This link carries a robot's forearm, wrist and load. At the shoulder it bolts to a gearbox output with a spigot Ø110 × 5, 18 M12 threads on Ø192 and a Ø10 pin on that circle, midway between two threads. A second output lies 850 mm along, in the same plane and facing the same way; it has a spigot Ø80 × 5, 12 M10 threads on Ø128 and a like pin. Peak torques are 7,800 and 3,000 Nm. The load acts 166 mm in front of that plane, so it also twists the link. A Ø26 cable runs through it from axis to axis and leaves on the side away from the gearboxes. On the gearbox side, 195 mm along and 32 mm aside, a steel stop block of 28 × 54 × 50 mm takes up to 43 kN crosswise. On the same side an M5 screw each holds a vibration sensor, 220 mm along, and a cable tie, 672 mm along; the sensor's wire goes in through the wall 738 mm along. An earth lead is screwed down inside with M5, and the gauge that sets the joints needs a Ø6 hole near each axis. Low mass matters, and 150 a year are made.

Twist and bending together call for a closed box, and the cable needs it hollow. At this volume that means a sand casting round one core, in A356 aged to T6, with only the seats milled.

The box is 110 mm deep and narrows from shoulder to elbow, with walls of about 10 mm. Where it is 250 mm wide its modulus is roughly 420 cm³ before the chamfers, so even 7,800 Nm gives only 19 MPa.

Both hubs have 24 mm floors under the screws, with recesses for the spigots and Ø10 holes for the pins. Opposite them, openings of Ø230 and Ø152 let the screws and their tools in and the cable out; each has a flat seat with M5 threads for a cover.

The stop block stands in a pocket 16 mm deep, so the pocket's sides take the 43 kN and its two M12 screws keep it from tipping out. The wall is thickened there to leave 21 mm of thread.

CAD program (FreeCAD, mm):

```python
"""Upper arm. The shoulder axis is y, which points away from the gearboxes; z runs along the arm to the elbow.
The plane of the gearbox outputs is y = 166, and the load acts at y = 0."""

import math
import FreeCAD as App
import Part
from FreeCAD import Vector

UPPER_ARM = 850
BLEND = 6
SLIP = 0.04
PITCH = {5: 0.8, 12: 1.75}
CLEAR = {10: 11, 12: 13.5}
ZERO_D = 6
ZERO_DEPTH = 6


def spaced(count, first=0):
    return tuple(first + 360 * k / count for k in range(count))


REDUCER_OUT = 34
OUT_PIN_D = 10
REDUCER_Y = 132
ZERO2_LEAN = 33
ZERO2_R = 185
HUB_R, HEAD_R, ARM_BACK, ARM_CHAMFER, ARM_WALL = 178, 120, 118, 24, 10
ARM_SEAT_Y, ARM_NEAR, ARM_FAR, ARM_COVER_Y, HUB_FLOOR = REDUCER_Y + REDUCER_OUT, 170, 280, 283, 24  # in y: the gearbox outputs' plane, the box's two faces and the covers' seats; then the thickness of the floors
ARM_PANEL, ARM_PANEL_DEPTH = [(-92, 250, 20), (44, 250, 20), (44, 690, 20), (-62, 690, 20)], 3
# z, spigot, out_bolts, boss, opening, cover_d, cover_bolts, ring: the steel ring under the screws' heads
# bolts are (size, pcd, angles)
HUBS = [
    (0, 110, (12, 192, spaced(18)), 250, 230, 280, (5, 256, spaced(8)), 220),
    (UPPER_ARM, 80, (10, 128, spaced(12)), 176, 152, 186, (5, 170, spaced(6)), 148),
]
STOP_AT, STOP_SIZE, STOP_SCREWS = (-32, 195), (28, 54), (-14, 14)
STOP_POCKET = 16
STOP_PAD = (58, 78)
STOP_PAD_Y = 208
SENSOR_AT = (0, 220)
TIE_AT = (6, 672)
WIRE_HOLE, WIRE_HOLE_D = (-25, 738), 11
Y = Vector(0, 1, 0)
TO_X = App.Rotation(Vector(0, 1, 0), 90)
TO_Y = App.Rotation(Vector(1, 0, 0), -90)
FROM_Y = App.Rotation(Vector(1, 0, 0), 90)


def polar(r, angle):
    return r * math.cos(math.radians(angle)), r * math.sin(math.radians(angle))


def pos(x, y, z):
    return App.Placement(Vector(x, y, z), App.Rotation())


def circle_of(bolts, frame, z):
    """The places of a circle of bolts, at height z of a frame."""
    size, pcd, angles = bolts
    return [frame * pos(*polar(pcd / 2, a), z) for a in angles]


def out_pin(bolts, frame, z):
    """The sword pin's place, between the first two screws of a reducer's output."""
    size, pcd, angles = bolts
    return frame * pos(*polar(pcd / 2, angles[1] / 2), z)


def rod(d, z0, z1, frame):
    return Part.makeCylinder(d / 2, z1 - z0, Vector(0, 0, z0)).transformed(frame.toMatrix())


def belt(circles, y, inset=0):
    """The outline that runs round circles (x, z, radius) at height y; a negative radius is a hollow."""
    circles = [(u, v, r - inset) for u, v, r in circles]
    pairs = list(zip(circles, [*circles[1:], circles[0]]))
    normals = [math.atan2(b[1] - a[1], b[0] - a[0]) - math.acos((a[2] - b[2]) / math.dist(a[:2], b[:2])) for a, b in pairs]
    on = lambda c, angle: Vector(c[0] + c[2] * math.cos(angle), y, c[1] + c[2] * math.sin(angle))
    edges = []
    for k, (a, b) in enumerate(pairs):
        turn = (normals[k] - normals[k - 1]) % math.tau - (math.tau if a[2] < 0 else 0)
        edges.append(Part.Arc(*(on(a, normals[k - 1] + turn * t) for t in (0, 0.5, 1))).toShape())
        edges.append(Part.LineSegment(on(a, normals[k]), on(b, normals[k])).toShape())
    return Part.Wire(edges)


def rounded(w, h, r, u=0, v=0):
    """The corner circles of a rounded rectangle."""
    return [(u + a * (w / 2 - r), v + b * (h / 2 - r), r) for a, b in ((-1, -1), (1, -1), (1, 1), (-1, 1))]


def along_y(circles, levels):
    """An outline in x and z, lofted through (y, inset) levels."""
    return Part.makeLoft([belt(circles, y, inset) for y, inset in levels], True, True)


def creases(shape):
    """The edges round the outline at each level, except the slight bend at the middle."""
    edges = []
    for edge in shape.Edges:
        y0, y1 = edge.Vertexes[0].Y, edge.Vertexes[-1].Y
        if abs(y0 - y1) < 0.01 and abs(y0 - ARM_MID) > 1:
            edges.append(edge)
    return edges


def holes(places, d, depth, above=0, lead=0):
    """Plain holes from each place down its z, with a lead-in chamfer."""
    tools = [rod(d, -depth, above, place) for place in places]
    if lead:
        cone = Part.makeCone(d / 2, d / 2 + lead, lead, Vector(0, 0, -lead))
        tools += [cone.transformed(place.toMatrix()) for place in places]
    return tools


def tapped(places, size, depth, through=False):
    """Threads at their major diameter; a blind one ends in its tap drill's hole."""
    tools = [rod(size, -depth, 0, place) for place in places]
    if not through:
        core, end = size - PITCH[size], depth + math.ceil(2 * PITCH[size])
        tools += [rod(core, -end, 0, place) for place in places]
    return tools


def reamed(places, d, depth):
    """Blind holes for dowels; the drill goes 1 deeper than the reamer."""
    return holes(places, d, depth) + holes(places, d - 0.3, depth + 1)


ARM_OUTLINE = [(0, 0, HUB_R), (ARM_BACK + 60, 165, -60), (ARM_BACK - HEAD_R, UPPER_ARM, HEAD_R)]
ARM_MID = (ARM_NEAR + ARM_FAR) / 2


def arm_face(x, z, y=ARM_NEAR + 1):
    return App.Placement(Vector(x, y, z), FROM_Y)


STOP_SEAT_Y = ARM_NEAR + 1
STOP_FLOOR_Y = STOP_SEAT_Y + STOP_POCKET
STOP_SEAT = along_y(rounded(76, 68, 10, -15, 200), [(STOP_SEAT_Y - 3, 0), (STOP_SEAT_Y, 0)])
STOP_HOLE = along_y(rounded(*STOP_SIZE, 6, *STOP_AT), [(STOP_SEAT_Y, -SLIP / 2), (STOP_FLOOR_Y, -SLIP / 2)])
ARM_EARTH = App.Placement(Vector(0, ARM_SEAT_Y + HUB_FLOOR, -68), TO_Y)
ARM_ZEROS = [arm_face(*polar(ZERO2_R, 90 + ZERO2_LEAN), ARM_NEAR), App.Placement(Vector(ARM_BACK, ARM_MID, UPPER_ARM), TO_X)]


def arm_outside():
    body = along_y(ARM_OUTLINE, [(ARM_NEAR, ARM_CHAMFER), (ARM_NEAR + 26, 0.7), (ARM_MID, 0), (ARM_FAR - 26, 0.7), (ARM_FAR, ARM_CHAMFER)])
    body = body.makeFillet(2 * BLEND, creases(body))
    body = body.cut(along_y(ARM_PANEL, [(ARM_NEAR - 1, -4), (ARM_NEAR + ARM_PANEL_DEPTH, 10)]))
    for z, spigot, out_bolts, boss, opening, cover_d, cover_bolts, ring in HUBS:
        body = body.fuse(Part.makeCone(boss / 2, boss / 2 + 2, ARM_NEAR + 2 - ARM_SEAT_Y, Vector(0, ARM_SEAT_Y, z), Y))
        body = body.fuse(Part.makeCone(cover_d / 2 + 1.5, cover_d / 2, ARM_COVER_Y - ARM_FAR + 6, Vector(0, ARM_FAR - 6, z), Y))
    return body.removeSplitter()


def arm_room():
    """Hollow from hub to hub, with thick floors under the screws"""
    room = along_y(ARM_OUTLINE, [(ARM_NEAR + ARM_WALL + 2, ARM_CHAMFER + 4), (ARM_NEAR + 31, ARM_WALL + 1), (ARM_FAR - 31, ARM_WALL + 1), (ARM_FAR - ARM_WALL, ARM_CHAMFER + 6)])
    room = room.makeFillet(BLEND, creases(room))
    room = room.cut(along_y(rounded(*STOP_PAD, 12, *STOP_AT), [(ARM_NEAR, -2), (STOP_PAD_Y, 0)]))
    for z, spigot, out_bolts, boss, opening, cover_d, cover_bolts, ring in HUBS:
        room = room.cut(Part.makeCone(opening / 2 + 20, opening / 2 + 2, ARM_SEAT_Y + HUB_FLOOR + 2 - ARM_NEAR, Vector(0, ARM_NEAR, z), Y))
        room = room.fuse(rod(opening, ARM_FAR - ARM_WALL - 4, ARM_COVER_Y + 6, App.Placement(Vector(0, 0, z), TO_Y)))
    return room.removeSplitter()


part = arm_outside().cut(arm_room())
for z, spigot, out_bolts, boss, opening, cover_d, cover_bolts, ring in HUBS:
    axis = App.Placement(Vector(0, 0, z), TO_Y)
    part = part.cut(holes([arm_face(0, z, ARM_SEAT_Y)], spigot, 7, lead=1))
    part = part.cut(holes([axis * pos(0, 0, ARM_SEAT_Y + HUB_FLOOR)], ring + 1, 0, above=2))
    part = part.cut(holes(circle_of(out_bolts, axis, ARM_SEAT_Y + HUB_FLOOR), CLEAR[out_bolts[0]], HUB_FLOOR))
    part = part.cut(holes([out_pin(out_bolts, axis, ARM_SEAT_Y + HUB_FLOOR)], OUT_PIN_D, HUB_FLOOR))
    part = part.cut(tapped(circle_of(cover_bolts, axis, ARM_COVER_Y), cover_bolts[0], 9))
part = part.cut(STOP_SEAT)
part = part.cut(holes([arm_face(*TIE_AT, ARM_NEAR + ARM_PANEL_DEPTH + 1)], 36, 0, above=5))
part = part.cut(holes([arm_face(*WIRE_HOLE, ARM_NEAR - 1)], WIRE_HOLE_D, 26))
part = part.cut(STOP_HOLE)
part = part.cut(tapped([arm_face(STOP_AT[0], STOP_AT[1] + z, STOP_FLOOR_Y) for z in STOP_SCREWS], 12, STOP_PAD_Y - STOP_FLOOR_Y, through=True))
part = part.cut(reamed(ARM_ZEROS[:1], ZERO_D, ZERO_DEPTH))
part = part.cut(holes(ARM_ZEROS[1:], ZERO_D, ZERO_DEPTH, above=1))
part = part.cut(tapped([ARM_EARTH], 5, 8))
part = part.cut(tapped([arm_face(*SENSOR_AT), arm_face(*TIE_AT, ARM_NEAR + ARM_PANEL_DEPTH + 1)], 5, 14, through=True))

result = part.removeSplitter()
Part.show(result)
```
